Please design the plate that carries a wafer aligner's spindle and motor. Datum: spindle axis, x toward the motor; sizes in mm.

- Bearing housing, from above: body 39.96 across; flange 60 across and 6 thick, with M4 threads at radius 25, at 45°, 135°, 225° and 315°.
- Four posts below, at radius 46, at 60°, 135°, 225° and 300°: pilots 7.96 across and 1.5 long, M4 threads.
- Motor: 42 square, corners chamfered 3, hanging at x 62 ±2.5 from a slide plate on top. Its sockets stand 6 proud on one side. The slide plate is clamped by M4 at x 53 and 71, y ±27.5.
- Home sensor, underneath: M2.5 at x −40 and −32, y −7.

The belt pulls 32 N, 13.5 above the plate's top. A lift ring of 58 inner radius rises past the plate; beyond it only −60° to +40° is free, except for an upright post, 20 square, whose near face runs from x 58.1, y −35.7 to x 45.3, y −51.1. 300 a year.

The motor decides the outline. Its sockets reach 27 mm from its axis, so it could not drop through a closed window that fits its body. I make a fork, open at the end, and the motor slides in from the side. The 44 mm gap leaves 1 mm on each flank, and its root at x 37 leaves 1.5 mm with the motor fully in. The root's 6.5 mm corner radii then clear the motor by 0.6 mm, thanks to its chamfers; sharp corners would foul them.

The rest is a disc of 54 mm radius, 4 mm inside the lift ring. Each prong is 11 mm wide, with the clamp threads along its middle.

At 8 mm thick the prongs hardly notice the belt: 32 x 17.5 = 560 N mm, over 2 x 7 x 8² / 6 = 149 mm³ at the threads, is 4 MPa. Sinking the housing's screws 2 mm from below lets an M4 x 12 use all 6 mm of the flange.

It is milled from 6061-T6 plate and anodised. The 40 mm bore and the four post seats are bored in one set-up, so the posts place the spindle.

CAD program (CadQuery, mm):

```python
"""Frame plate."""

from math import cos, radians, sin
import cadquery as cq

FAR = 400  # beyond every piece


def polar(radius, *angles):
    return [(radius * cos(radians(a)), radius * sin(radians(a))) for a in angles]


def grid(firsts, seconds):
    return [(a, b) for a in firsts for b in seconds]


def pair(half):
    return -half, half


CLEARANCE = {2: 2.4, 2.5: 2.9, 3: 3.4, 4: 4.5, 5: 5.5}
COUNTERBORE = {2: 4.2, 2.5: 5, 3: 6.5, 4: 8, 5: 10}
EDGE = 0.3
SENSOR_HOLES = grid(pair(4), [7])
FRAME_T = 8
FRAME_R = 54
FRAME_FILLET = 6.5
FORK_HALF, FORK_GAP, FORK_ROOT, FORK_END = 33, 44, 37, 83
FRAME_POSTS, PILOT_D, PILOT_L = polar(46, 60, 135, 225, 300), 8, 1.5  # the posts' ends centre the frame plate over the base
HOUSING_D = 40
HOUSING_SCREWS, HOUSING_SINK = polar(25, 45, 135, 225, 315), 2
BELT_CENTRES = 62
MOTOR_CLAMPS = grid(pair(9), pair(27.5))
VANE_R = 36

fork = cq.Workplane("XY").box(FORK_END, 2 * FORK_HALF, FRAME_T, centered=(False, True, False))
gap = (
    cq.Workplane("XY", origin=(FORK_ROOT, 0, 0))
    .box(FAR - FORK_ROOT, FORK_GAP, FRAME_T, centered=(False, True, False))
    .edges("|Z")
    .fillet(FRAME_FILLET)
)

result = (
    cq.Workplane("XY")
    .circle(FRAME_R)
    .extrude(FRAME_T)
    .union(fork)
    .edges("|Z")
    .fillet(FRAME_FILLET)
    .cut(gap)
    .pushPoints([(0, 0)])
    .circle(HOUSING_D / 2)
    .cutBlind(FRAME_T)
    .pushPoints(FRAME_POSTS + HOUSING_SCREWS)
    .circle(CLEARANCE[4] / 2)
    .cutBlind(FRAME_T)
    .pushPoints(FRAME_POSTS)
    .circle(PILOT_D / 2)
    .cutBlind(PILOT_L + EDGE)
    .pushPoints(HOUSING_SCREWS)
    .circle(COUNTERBORE[4] / 2)
    .cutBlind(HOUSING_SINK)
    .pushPoints([(BELT_CENTRES + x, y) for x, y in MOTOR_CLAMPS])
    .circle(4 / 2)
    .cutBlind(FRAME_T)
    .pushPoints([(x - VANE_R, -y) for x, y in SENSOR_HOLES])
    .circle(2.5 / 2)
    .cutBlind(FRAME_T)
)
```
